Job: carry a prosthetic thumb, hold the root of the gas-driven muscle that bends it, and pivot in a yoke so that the wearer can spread the thumb.

Datum: centre of the cup; y is the pivot's axis.

- Yoke: face at y 13.3; socket 8.3 mm wide, to y 16.2; O-ring 21 x 1.5 squeezed to 1.15 mm. Stop slot for a key 2.4 x 2.2 mm, 24° long, at radius 8.2; at 0° the key's middle stands at x −1.1, z 8.1. A ball plunger at x 5.8, z −5.8 marks −25, 0 and 20° about y; its 3.5 mm ball stands out by 0.8 mm. An M3 screw holds the pivot.
- Room on the yoke's side: a ball of 15.5 mm radius, and a disc 25.6 mm in diameter from y 6 to 13.3.
- Thumb's link: 9 mm wide, 3.5 mm radius, on a 2 x 14 mm pin through (12.8, 0, −9.3) along (0.24, 0.94, 0.24); it turns −1 to 22.5° and its closing ends here.
- Thumb's base shell: its rear end lies 3.9 mm ahead of that pin, along the thumb's (0.72, 0, −0.7), and leans back by 40° over the muscle. It turns on a second pin in the link, 6.5 mm ahead of the first; with both pins at −1° it butts on the cup, which ends the opening.
- Muscle, 9 mm thick and 9.6 mm at its ferrules: its root's front face lies at (−4, −0.1, −0.3), looking along (0.29, 0.17, −0.94). It passes over the link's pin through (8.1, 2.5, −14.1), along (0.72, 0, −0.7). A 1.5 x 10 mm cross pin holds it, in a groove 2 mm wide and 5 mm in diameter whose middle lies 2.5 mm behind the root's front face; it must come out for replacement.
- Loads: 0.5 N m on the pivot, 17.6 N on the root.
- 20 a year.

The muscle's root lies almost at the centre, so the body is a hollow ball with one side open: 15 mm radius and 2 mm wall. It runs out in a cone toward the thumb, which brings the knuckle's pin beyond the ball.

Inside stands a post of 12.2 mm diameter, bored through at 9.8 mm. The root lies in it, with the cross pin in its groove. With that pin driven out, the muscle leaves through the same bore. The pin must leave by the open side, and the disc leaves only 4.6 mm for a punch behind its other end. So a 1.6 mm hole runs through the disc in line with the pin, and comes out at (−4.5, 13, 4.6), clear of hub, stop key and dimples; a 1.4 mm punch reaches the pin through it with the cup off its yoke. A cross member of 5.2 x 4.4 mm ties the post to the rim.

The pivot side is a flat disc of 24.6 mm with a step of 21 mm that centres the O-ring. The hub is 8 mm in diameter and 3 mm long, with a hole for an M3 insert. Dimples and a stop key are part of the disc.

The knuckle's notch is 9.3 mm wide, and a ledge in it ends the link's closing. ABS printing makes this form in one piece, standing on its rear side; the pin seats are drilled.

CAD program (CadQuery, mm):

```python
"""Thumb cup. The open bowl that carries the thumb, with the post that holds its muscle; origin in the cup's centre, y along the pivot."""

import math
import cadquery as cq


def pos(x, y, z):
    return cq.Location(cq.Vector(x, y, z))


def rot_x(angle):
    return cq.Location(cq.Vector(0, 0, 0), cq.Vector(1, 0, 0), angle)


def rot_y(angle):
    return cq.Location(cq.Vector(0, 0, 0), cq.Vector(0, 1, 0), angle)


GAP = 0.3  # between printed faces that move
EDGE = 1
TUBE_D = 8
CLOTH = 0.5
MUSCLE_D = TUBE_D + 2 * CLOTH
MUSCLE_WAY = MUSCLE_D + 0.8  # the post's bore
FLANGE, GROOVE, GROOVE_D = 1.5, 2, 5  # the collar of the muscle's root, which is called the barb below
KNUCKLE_RADIUS, KNUCKLE_WIDTH, KNUCKLE_DROP, KNUCKLE_SHUT = 3.5, 15.2, 7.2, 22.5
LUG_RADIUS, LUG_WIDTH = 2.5, 9
KNUCKLE_PIN = (2, 14)  # diameter and length
POST_PIN_D = 1.5  # a pin is pressed into a seat of its own size in the cheeks, from the far flank, and runs in the lug
LEAD_IN = 0.3
EYE_PLAY, SPOT_FACE = 0.25, 1.2  # the room round a lug's eye; by so much a spot face is wider than its pin
THUMB_STEP = 185
CUP_CHIN = 2.4
THUMB_SEAM = ((-7, 12, 0), (3.4, -0.5, 7))  # where the thumb's base shell butts on the cup, from above the first pin
THUMB_ROOT = pos(8.1, 2.5, -14.1) * rot_y(44.3) * rot_x(200)
POST_SET, POST_BEND, POST_D, POST_FROM, POST_TO, POST_BARB = 8.3, 30, 12.2, 4.5, 24, 11.5
POST_STEP = (11.6, 2)  # the collar at the post's mouth
PUNCH_HOLE = 1.6  # through the disc, in line with the cross pin
POST_SHIFT = (0, 2, 3.5)
POST = THUMB_ROOT * pos(-POST_SET, 0, 0) * pos(*POST_SHIFT) * rot_y(-POST_BEND)
BOWL_R, BOWL_WALL, BOWL_MOUTH, BOWL_RIM, BOWL_FLAT, BOWL_DISC = 15, 2, (-0.05, -0.76, 0.65), 1.5, 13, (24.6, 3.4)
FUNNEL_AIM, FUNNEL_SLOPE, FUNNEL_LENGTH = (1, 0, -2.4), 23, 22  # the bowl runs out in a cone toward this point of the thumb
CUP_HUMP = (12.4, 12, 3)  # over the knuckle, in the bowl's floor: diameter, width and edge
CUP_THROAT = ((-12, 1.8, 2.6), (4, 0, -0.2))  # the muscle's way through the cone, in the thumb's frame
CROSS_AT, CROSS_MEMBER, CROSS_SLOPE = (-3, 3.8, -2.1), (5.2, 4.4, 1.2), -20  # from the post to the rim: width, height and corners
SPREAD_STOPS = (-25, 0, 20)
CUP_HUB = (8, 3)
SPREAD_RADIUS, SPREAD_BALL_AT, SPREAD_KEY_AT = 8.2, 135, -20
KEY_WIDTH, KEY, KEY_ARC = 2.4, 2.2, 24  # the stop keys
SPREAD_RING = 21
CORD_ROOM = 1.15
PLUNGER_BALL = 3.5
DIMPLE = 0.5
SHOULDER_THREAD = (3, 4)


def across(corners, half=50):
    """An outline through corners (x, z, radius), drawn out to both sides along y."""
    body = cq.Workplane("XZ").polyline([(x, z) for x, z, _ in corners]).close().extrude(half, both=True)
    for x, z, radius in corners:
        if radius:
            body = body.edges(cq.selectors.NearestToPointSelector((x, 0, z))).fillet(radius)
    return body.val()


def block(x0, x1, y0, y1, z0, z1):
    return cq.Solid.makeBox(x1 - x0, y1 - y0, z1 - z0, cq.Vector(x0, y0, z0))


def rod(d, a, b):
    """A cylinder from a to b."""
    start = cq.Vector(a)
    way = cq.Vector(b) - start
    return cq.Solid.makeCylinder(d / 2, way.Length, start, way)


def bore(d, z0, z1):
    return rod(d, (0, 0, z0), (0, 0, z1))


def polar(radius, turn):
    return radius * math.cos(math.radians(turn)), radius * math.sin(math.radians(turn))


def arc_slot(d, radius, start, end, z0, z1):
    """The way of a peg round the z axis, from one angle to another."""
    inner, outer, middle = radius - d / 2, radius + d / 2, (start + end) / 2

    def cap(at, toward):
        (x, y), (dx, dy) = polar(radius, at), polar(d / 2, toward)
        return x + dx, y + dy

    return (
        cq.Workplane("XY", origin=(0, 0, z0))
        .moveTo(*polar(outer, start))
        .threePointArc(polar(outer, middle), polar(outer, end))
        .threePointArc(cap(end, end + 90), polar(inner, end))
        .threePointArc(polar(inner, middle), polar(inner, start))
        .threePointArc(cap(start, start - 90), polar(outer, start))
        .close()
        .extrude(z1 - z0)
        .val()
    )


ALONG_Y = rot_x(-90)
SPREAD_FACE = pos(0, BOWL_FLAT, 0) * ALONG_Y
SPREAD_SCREW = SPREAD_FACE * pos(0, 0, CUP_HUB[1])
SPREAD_PLUNGER = rot_y(SPREAD_BALL_AT) * pos(0, BOWL_FLAT + GAP, SPREAD_RADIUS) * ALONG_Y
SPREAD_KEYWAY = rot_y(SPREAD_KEY_AT - 90) * SPREAD_FACE
BALL_HEIGHT = PLUNGER_BALL / 2 - GAP - DIMPLE  # of its centre inside the plunger's nose
GROOVE_X = -FLANGE - GROOVE / 2  # in a barb's frame
BARB_PIN = pos(GROOVE_X, 0, (GROOVE_D + POST_PIN_D) / 2)


def ball(radius):
    return cq.Workplane("XY").sphere(radius)


def lead_in(d, size=LEAD_IN):
    """The chamfer of a bore that opens upward at the origin."""
    return cq.Solid.makeCone(d / 2, d / 2 + size + 0.1, size + 0.1, cq.Vector(0, 0, -size), cq.Vector(0, 0, 1))


def pin_seat(d, length, width):
    """A pin's seat in two cheeks, about the y axis. In this part it is blind."""
    seat = bore(d, -length, 0).fuse(lead_in(d), bore(d + SPOT_FACE, 0, 5))
    return seat.moved(pos(0, width / 2, 0) * ALONG_Y)


def behind_step(turn, radius, half):
    """The corner behind and above the thumb's first pin, outside a radius and up from an angle."""
    corner = across(((0, 0, 0), (*polar(8, turn), 0), (-8, 8, 0), (0, 8, 0)), half)
    return corner.cut(bore(2 * radius, -half, half).moved(ALONG_Y))


def dimple(plunger):
    return ball(PLUNGER_BALL / 2 + 0.02).val().moved(plunger * pos(0, 0, BALL_HEIGHT))


def insert_hole(size, length, depth):
    """For a heat-set insert whose top lies at the origin, and the screw beyond it."""
    return bore(size + 1, -length, 0).fuse(bore(size + 0.2, -depth, 0))


def hub(d, length):
    """A hub whose chamfered end looks up at the origin."""
    return cq.Workplane("XY").circle(d / 2).extrude(-length).faces(">Z").edges().chamfer(LEAD_IN).val()


mouth = cq.Vector(BOWL_MOUTH).normalized()
pin, half = THUMB_ROOT * pos(0, 0, -KNUCKLE_DROP), (LUG_WIDTH + GAP) / 2
top, front = THUMB_SEAM[0][1], THUMB_SEAM[1][0]
under = -KNUCKLE_DROP - front

r, z = polar(BOWL_R, FUNNEL_SLOPE)
funnel = (
    cq.Workplane("XZ")
    .moveTo(0, -BOWL_R)
    .threePointArc((BOWL_R, 0), (r, z))
    .lineTo(r - (FUNNEL_LENGTH - z) * math.tan(math.radians(FUNNEL_SLOPE)), FUNNEL_LENGTH)
    .lineTo(0, FUNNEL_LENGTH)
    .close()
    .revolve(360, (0, 0, 0), (0, 1, 0))
)
hump = (
    cq.Workplane("XZ")
    .circle(CUP_HUMP[0] / 2)
    .extrude(CUP_HUMP[1] / 2, both=True)
    .edges("%CIRCLE")
    .fillet(CUP_HUMP[2])
)
cross = (
    cq.Workplane("YZ")
    .rect(*CROSS_MEMBER[:2])
    .extrude(2 * BOWL_R)
    .edges("|X")
    .fillet(CROSS_MEMBER[2])
    .val()
    .moved(rot_y(CROSS_SLOPE) * pos(*CROSS_AT))
)

aim = cq.Vector((THUMB_ROOT * pos(*FUNNEL_AIM)).toTuple()[0])
funnel_frame = cq.Location(cq.Plane(cq.Vector(0, 0, 0), aim.cross(mouth).cross(aim), aim))
cup = (
    cq.Workplane(obj=funnel.val().moved(funnel_frame))
    .cut(rod(3 * BOWL_R, mouth * BOWL_RIM, mouth * 20))
    .cut(ball(BOWL_R - BOWL_WALL).cut(hump.val().moved(pin)))
)
rim = cup.faces(cq.selectors.ParallelDirSelector(mouth)).vals()
cup = cup.newObject([edge for face in rim for edge in face.outerWire().Edges()]).fillet(EDGE)
seam = across((*THUMB_SEAM, (front, under, front), (-CUP_CHIN, under, 1), (-CUP_CHIN, -20, 0), (30, -20, 0), (30, top, 0)))
cup = cup.cut(seam.moved(THUMB_ROOT))

# far wall: a flat disc with the pivot's hub, the ring's rebate, the dimples and the stop key
cup = (
    cup.cut(bore(2 * BOWL_R, GAP - CORD_ROOM, 5).moved(SPREAD_FACE))
    .union(bore(BOWL_DISC[0], -BOWL_DISC[1], GAP - CORD_ROOM).moved(SPREAD_FACE))
    .union(bore(SPREAD_RING, -2, 0).moved(SPREAD_FACE))
    .union(hub(CUP_HUB[0], CUP_HUB[1] + 9).moved(SPREAD_SCREW))
    .union(arc_slot(KEY_WIDTH, SPREAD_RADIUS, 0, KEY_ARC, -1, KEY).moved(SPREAD_KEYWAY))
)
for stop in SPREAD_STOPS:
    cup = cup.cut(dimple(rot_y(-stop) * SPREAD_PLUNGER))

# post and cross member
post = rod(POST_D, (-POST_TO, 0, 0), (-POST_FROM - POST_STEP[1], 0, 0)).moved(POST)
collar = rod(POST_STEP[0], (-POST_FROM - POST_STEP[1], 0, 0), (-POST_FROM, 0, 0)).moved(POST)
cup = (
    cup.union(ball(BOWL_R).intersect(post))
    .union(collar)
    .union(ball(BOWL_R - 0.8).intersect(cross))
)

# the knuckle's notch, with the ledge that ends its closing, and the muscle's way
barrel = (
    bore(2 * (KNUCKLE_RADIUS + GAP), -half, half)
    .moved(ALONG_Y)
    .cut(behind_step(THUMB_STEP - KNUCKLE_SHUT, LUG_RADIUS + EYE_PLAY, 10))
)
cross_pin = POST * pos(-POST_BARB, 0, 0) * BARB_PIN
cup = (
    cup.cut(barrel.moved(pin))
    .cut(block(-CUP_CHIN, 10, -half, half, -8, KNUCKLE_DROP).moved(pin))
    .cut(pin_seat(*KNUCKLE_PIN, KNUCKLE_WIDTH).moved(pin * rot_x(180)))
    .cut(rod(MUSCLE_WAY + 0.6, *CUP_THROAT).moved(THUMB_ROOT))
    .cut(rod(MUSCLE_WAY, (-30, 0, 0), (0, 0, 0)).moved(POST))  # with the cross pin driven out, a worn muscle leaves this way
    .cut(rod(POST_PIN_D, (0, -8, 0), (0, 8, 0)).moved(cross_pin))
    .cut(rod(PUNCH_HOLE, (0, -14, 0), (0, -8, 0)).moved(cross_pin))  # a punch drives the cross pin out from here
    .cut(insert_hole(*SHOULDER_THREAD, 5.5).moved(SPREAD_SCREW))
)

result = cup
```
